In a servo's gear train this wheel takes 0.25 N m at stall from a 12-tooth pinion (module 0.3, 20°, shift +0.45) at 9 mm centres, 4:1, but a fixed round post fills the middle of its plane. With heights from the toothed part's underside, the driving teeth span −0.3 to 1.5 mm, the post is 7.4 mm across up to 4.1 mm and carries a bush topped at 4.3 mm, and there the output pinion begins, with 12 teeth of the same form turned down to 4.0 mm over 2.0 mm. Another wheel passes overhead at 6.7 mm, from 1.7 mm up a 5.96 mm pinion stands 9 mm away, all run in grease, and 3,000 are needed a year.

The teeth must lie low and the output pinion high, with a post between them, so the wheel is a hat. A toothed brim hangs round the post, and a crown above it holds the pinion.

The brim has 48 teeth, shifted −0.45 to keep the 9 mm centres, and is 1.4 mm thick for a tooth force of 0.25 / 0.0072 = 35 N. The hat's bore is 7.9 mm, 0.25 mm clear of the post. Its outside is 10 mm, which leaves a wall just over 1 mm and about 1 mm to the neighbouring pinion. The crown is 2.0 mm thick and ends 0.4 mm below the wheel overhead.

It is turned from 16MnCr5 bar, broached through the crown and hobbed. Only the brim is case-hardened, so the socket stays soft for the press. That socket is 0.02 mm tight on the pinion's tips, and retaining compound fills the flanks.

The model, in build123d:

```python
"""Second wheel. A hat: the toothed brim hangs round the post."""

import math
from collections import namedtuple
from build123d import *

LEAD_IN = 0.3
Stage = namedtuple("Stage", "module pinion wheel thinning")
Gear = namedtuple("Gear", "module teeth shift thinning")
STAGE_2 = Stage(0.3, 12, 48, 0.015)
STAGE_3 = Stage(0.3, 12, 48, 0.015)
SHIFT = 0.45  # pinions are shifted out and wheels in
WHEEL_2_T, WHEEL_2_Z, HAT_D, HAT_BORE, CROWN_Z, CROWN_T = 1.4, 24.3, 10, 7.9, 28.6, 2
SMALL_STUB = (4, 3.45)
STUB_PRESS, STUB_PLAY, STUB_MOUTH = 0.02, 0.02, 0.1  # tight on the soft tips, free on the flanks, which retaining compound fills
UP = (Align.CENTER, Align.CENTER, Align.MIN)
DOWN = (Align.CENTER, Align.CENTER, Align.MAX)


def level(z):
    return Plane.XY.offset(z)


def polar(radius, angle):
    return radius * math.cos(angle), radius * math.sin(angle)


def tip_d(gear):
    return gear.module * (gear.teeth + 2 + 2 * gear.shift)


def root_d(gear):
    return gear.module * (gear.teeth - 2.5 + 2 * gear.shift)


def pinion_of(stage):
    return Gear(stage.module, stage.pinion, SHIFT, stage.thinning)


def wheel_of(stage):
    return Gear(stage.module, stage.wheel, -SHIFT, stage.thinning)


def involute_teeth(gear, outside=None):
    """Spur teeth of 20 degrees with round roots, the first on +x; outside tops them."""
    module, teeth, shift, thinning = gear
    pressure, pitch = math.radians(20), 2 * math.pi / teeth
    base = module * teeth / 2 * math.cos(pressure)
    root, tip = root_d(gear) / 2, (outside or tip_d(gear)) / 2
    thickness = module * (math.pi / 2 + 2 * shift * math.tan(pressure)) - thinning

    def half_angle(radius):
        roll = math.acos(base / radius)
        return thickness / (module * teeth) + math.tan(pressure) - pressure - math.tan(roll) + roll

    start = max(base, root + 0.3 * module)
    radii = [start + (tip - start) * f for f in (0, 0.12, 0.35, 0.65, 1)]
    edges = []
    for k in range(teeth):
        rising, falling = ([polar(r, k * pitch + side * half_angle(r)) for r in radii] for side in (-1, 1))
        edges += [Edge.make_spline([Vector(p) for p in rising]),
                  Edge.make_three_point_arc(rising[-1], polar(tip, k * pitch), falling[-1]),
                  Edge.make_spline([Vector(p) for p in reversed(falling)]),
                  Edge.make_three_point_arc(falling[0], polar(root, (k + 0.5) * pitch), polar(start, (k + 1) * pitch - half_angle(start)))]
    return Sketch([Face(Wire(edges))])


def stub_socket(stage, stub):
    """The drilled and broached hole of a wheel, for the turned-down teeth of that stage's pinion."""
    with BuildSketch() as outline:
        add(involute_teeth(pinion_of(stage)._replace(thinning=stage.thinning - STUB_PLAY), outside=stub[0] - STUB_PRESS))
        Circle(stub[1] / 2)
    return outline.sketch


def socket_way(stage, stub, low, high):
    """What is drilled, countersunk and broached out of a wheel; the pinion enters from above."""
    mouth, pilot = (stub[0] + STUB_MOUTH) / 2, stub[1] / 2 - LEAD_IN
    with BuildPart() as way:
        extrude(level(low) * stub_socket(stage, stub), high - low)
        with Locations((0, 0, high)):
            Cone(pilot, mouth, mouth - pilot, align=DOWN)
    return way.part


crown = CROWN_Z - WHEEL_2_Z
with BuildPart() as gear:
    extrude(involute_teeth(wheel_of(STAGE_2)), WHEEL_2_T)
    Cylinder(HAT_D / 2, crown + CROWN_T, align=UP)
    Cylinder(HAT_BORE / 2, crown, align=UP, mode=Mode.SUBTRACT)
    add(socket_way(STAGE_3, SMALL_STUB, crown, crown + CROWN_T), mode=Mode.SUBTRACT)

result = gear.part
```
